Background: a robot's thigh swings on a hollow hip block between two plates. A drive supports one side. This part closes the block's open end and supports the other side through a ball bearing.

Datum: the block's end face, on the swing axis, outward positive.
- The block has a recess 90 mm in diameter and 3 mm deep, with four M3 threads in its floor on an 81 mm circle, at 45 degrees to the block's upright.
- The thigh plate's inner face is at +1.5 mm and mustn't be touched.
- The bearing is 25 x 37 x 7 mm, lies from +1.5 to +8.5 mm, and its inner ring measures 28.8 mm outside. That ring is pressed on.
- Radial load on the bearing: 1.1 kN in a hard landing.
- Low mass matters, as it moves with the leg. Yearly need: 100.

Lid and journal are one turned piece of 7075, so the bearing seat runs true to the 89.96 mm rim that centres it in the block. The rim is 3 mm thick and finishes flush, with countersunk holes so that no screw head reaches the thigh plate.

A 28 mm shoulder, 1.5 mm high, sets the gap to the plate and bears on the inner ring alone. Beyond it the 25.01 mm journal runs the bearing's full 7 mm.

The load acts 5 mm from the lid, which makes 5.5 N m. With an 18 mm bore the journal still sees only 5 MPa, so the bore costs nothing in strength. Six 20 mm holes on a 56 mm circle lighten the lid and leave 8 mm spokes between them.

The model, in OpenSCAD:

```openscad
// Hip axle. Closes the hip block and carries the inner thigh plate's bearing.
//
// z runs outward from the recess floor, so the block's end face is at z = 3.

$fn = 192;

SCREW = 3;
CLEAR = 3.4;
SUNK_HEAD = 2.24;  // ISO 10642, times the thread
SLIP = 0.04;
RACE_FIT = 0.01;
LEAD_IN = 0.5;
BEARING_BORE = 25;  // 6805
HIP_CAP_D = 90;
HIP_CAP_T = 3;

HIP_CAP_R = (HIP_CAP_D - SLIP) / 2;
HIP_JOURNAL = (BEARING_BORE + RACE_FIT) / 2;
HIP_AXLE_PROFILE = [
    [9, 0],
    [HIP_CAP_R - LEAD_IN, 0],
    [HIP_CAP_R, LEAD_IN],
    [HIP_CAP_R, HIP_CAP_T],
    [14, HIP_CAP_T],
    [14, HIP_CAP_T + 1.5],
    [HIP_JOURNAL, HIP_CAP_T + 1.5],
    [HIP_JOURNAL, HIP_CAP_T + 8.5 - LEAD_IN],
    [HIP_JOURNAL - LEAD_IN, HIP_CAP_T + 8.5],
    [9, HIP_CAP_T + 8.5]
];

eps = 0.01;

module bolt_circle(d, count, start = 0) {
    for (k = [0 : count - 1])
        rotate([0, 0, start + 360 * k / count])
            translate([d / 2, 0, 0])
                children();
}

// A through hole in a plate that stands on z = 0.
module drilled(d, depth) {
    translate([0, 0, -eps])
        cylinder(d = d, h = depth + 2 * eps);
}

module countersunk(m, clear, depth) {
    sink = (SUNK_HEAD - 1) * m / 2;
    drilled(clear, depth);
    translate([0, 0, depth - sink])
        cylinder(r1 = m / 2, r2 = SUNK_HEAD * m / 2 + eps, h = sink + eps);
}

difference() {
    rotate_extrude()
        polygon(HIP_AXLE_PROFILE);
    bolt_circle(81, 4, 45)
        countersunk(SCREW, CLEAR, HIP_CAP_T);
    bolt_circle(56, 6)
        drilled(20, HIP_CAP_T);
}
```
